An emergency stop switch sits in the front of a plastic hood 10 mm thick, too thick for the switch to clamp. A plate must carry it. Yearly need: 120.

All positions are from the switch's axis.
- The switch has a standard 22 mm neck and needs a 22.5 hole. Its ring nut, 28 across, tightens from behind.
- The hood has a 44 mm hole on the same axis, and pilot holes for 2.9 mm tapping screws at (21.5, 21.5) and (−21.5, −21.5). The screw heads are 5.5 wide.
- A steel guard ring, 50 outside, is welded to the front, concentric with the switch.
- A legend starts 30 above the axis, and a sign 30.25 to its right.
- The button is pressed with 20 N and twisted to release.
- Clean room, wiped with water.

The signs above and to the right leave 30 mm from the axis, so the plate is a 59.5 mm square with 1 mm corners. It covers the hood's 44 mm hole with 7.75 mm to spare at each side, and a push on the button goes straight into the hood.

The guard ring is welded on, which calls for a weldable stainless steel: 304, laser cut from 1.5 mm sheet and passivated after welding. That is thin enough for the switch to clamp, and the ring nut turns freely within the hood's hole.

Two 3.4 mm holes on a diagonal take the screws and stop the plate from turning when the button is twisted. Out in the corners, the screw heads clear the coated guard ring by 2.6 mm.

ISO 13850 asks for a yellow background behind an emergency stop button, which bare steel would miss. So the front, with the guard ring, gets a yellow powder coat about 0.1 mm thick, after welding and passivating. Even if the coat runs into the holes and over the edges, 22.3 mm is left for the 22 mm neck, 3.2 mm for the 2.9 mm screws, and a gap of 0.15 mm to the legend.

The model, in CadQuery:

```python
"""Emergency plate."""

import cadquery as cq

CLEAR = {3: 3.4, 4: 4.5, 5: 5.5, 6: 6.6, 8: 9}
BUTTON_HOLE = 22.5
PLATE_T = 1.5  # bare steel; the yellow powder coat adds 0.1 in front
EMO_PLATE = 59.5
EMO_SCREWS = [(21.5, 21.5), (-21.5, -21.5)]

result = (
    cq.Workplane("XY")
    .rect(EMO_PLATE, EMO_PLATE)
    .extrude(PLATE_T)
    .edges("|Z")
    .fillet(1)
    .faces(">Z")
    .workplane(origin=(0, 0, PLATE_T))
    .hole(BUTTON_HOLE)
    .pushPoints(EMO_SCREWS)
    .hole(CLEAR[3])
)
```
